- Carries the far end of a tilting cradle on a machine-tool table, in coolant.
- Datum: tilt axis, and the bearing's inner face (x 0, outward positive).
- Bearing 200 × 250 × 24 from x 0 to 24. A seal carrier, 260 across and 20 long, lies inward of it and needs locking.
- Stands on a 4 mm fitted spacer whose top is 157 below the axis; base 300 wide, ending at x 35.
- Foot screws M10 at x −5.5 and 20.5, 139 either side of the axis. It must move sideways to line up.
- At x 35: a guard's back plate on six M5, 276 circle, first at 0°; a 12 mm stop pin at radius 138, 25° above the rear horizontal.
- Cradle flange swings at x −28.
- Loads: 3.8 kN down; 2.2 kN on the pin, from the drive at full torque plus the load.
- Takes an M10 lifting eye. 300 a year.

A ring on a broad foot is a simple casting, so it is sand cast in GJL-300 and bored from one side. The width of 55 is the 20 carrier, the 24 bearing and an 11 lip that stops the bearing. Pressure on the seat is only 3,800/(250 × 24) = 0.63 MPa, so stiffness and room for threads set the walls.

The outside radius is 151. That leaves 26 mm round the bearing, and the 138 radius of screws and stop pin runs down its middle. The pin has just 7 mm of iron on either side, so its hole is reamed for a bonded fit; a press fit would stress that wall.

The foot is 23 thick, with 14 radii where it meets the ring. Its 11 mm slots are open at the ends and give 1 mm of sideways movement each way. An M10 thread up through the foot takes a set screw for the carrier. The lifting thread sits 24° off the top.

The model, in CadQuery:

```python
"""Ring support, in the table's axes: x to the rear, y up from the base's underside, z outward along the tilt axis.
The tilt axis lies at y 190, and the bearing's inner face, the brief's x 0, at z 174."""

from math import cos, radians, sin
import cadquery as cq


def polar(r, angle):
    return r * cos(radians(angle)), r * sin(radians(angle))


AXIS_HEIGHT = 190
PRESS_FIT = 0.02
RUN_OUT = 2  # pitches of drilled hole under a thread
BASE_RIGHT = 209
BASE_HALF = 150
BASE_T = 29
JOURNAL_SEAT = 198
STOP_ANGLE = 25
STOP_R = 138
STOP_D = 12
SUPPORT_LEFT, SUPPORT_R, SPACER_T, FOOT_TOP, NECK_R = 154, 151, 4, 56, 14
FOOT_X, FOOT_Y, FOOT_SLOT = (168.5, 194.5), 139, 11
CARRIER_D, CARRIER_END, EYE_ANGLE = 260, 174, 24
SUPPORT_BORES = [(238, BASE_RIGHT), (250 - PRESS_FIT, JOURNAL_SEAT), (CARRIER_D, CARRIER_END)]  # the bearing's 0.5 of end play takes up the cradle's warming

WIDTH = BASE_RIGHT - SUPPORT_LEFT
FOOT_BOTTOM = BASE_T + SPACER_T

# ring on its foot
ring = cq.Workplane("XY", origin=(0, AXIS_HEIGHT, SUPPORT_LEFT))
foot = cq.Workplane("XY", origin=(0, FOOT_BOTTOM, SUPPORT_LEFT)).box(
    2 * BASE_HALF, FOOT_TOP - FOOT_BOTTOM, WIDTH, centered=(True, False, False)
)
support = (
    ring.circle(SUPPORT_R)
    .extrude(WIDTH)
    .union(foot)
    .edges("|Z")
    .filter(lambda e: abs(e.Center().y - FOOT_TOP) < 0.01 and abs(e.Center().x) < FOOT_Y)
    .fillet(NECK_R)
)

for d, floor in SUPPORT_BORES:
    support = support.cut(ring.circle(d / 2).extrude(floor - SUPPORT_LEFT))

# foot slots, open at the ends
support = support.cut(
    cq.Workplane("ZX")
    .pushPoints([(x, s * BASE_HALF) for x in FOOT_X for s in (-1, 1)])
    .slot2D(2 * (BASE_HALF - FOOT_Y) + 1 + FOOT_SLOT, FOOT_SLOT, 90)
    .extrude(FOOT_TOP)
)

# threads for the guard's back plate, each with its drilled run-out
right = cq.Workplane("XY", origin=(0, AXIS_HEIGHT, BASE_RIGHT))
support = (
    support.copyWorkplane(right)
    .polarArray(STOP_R, 0, 360, 6)
    .cboreHole(5 - 0.8, 5, 11, 11 + RUN_OUT * 0.8)
)

# reamed hole for the stop
support = support.cut(
    right.pushPoints([polar(STOP_R, STOP_ANGLE)]).circle((STOP_D + 0.03) / 2).extrude(-28)
)

# carrier thread, up through the foot
support = support.cut(
    cq.Workplane("XZ", origin=(0, FOOT_BOTTOM, (SUPPORT_LEFT + CARRIER_END) / 2))
    .circle(10 / 2)
    .extrude(-(AXIS_HEIGHT - CARRIER_D / 2 - FOOT_BOTTOM))
)

# lifting thread: the line from here to a second eye, at the table's other end, passes over the centre of mass
eye_x, eye_y = polar(SUPPORT_R + 1, 90 - EYE_ANGLE)
eye = cq.Workplane(
    cq.Plane(
        origin=(eye_x, AXIS_HEIGHT + eye_y, (SUPPORT_LEFT + BASE_RIGHT) / 2),
        xDir=(0, 0, 1),
        normal=(*polar(1, 90 - EYE_ANGLE), 0),
    )
)
for d, depth in [(26, 2.2), (10, 20), (10 - 1.5, 20 + RUN_OUT * 1.5)]:
    support = support.cut(eye.circle(d / 2).extrude(-depth))

result = support
```
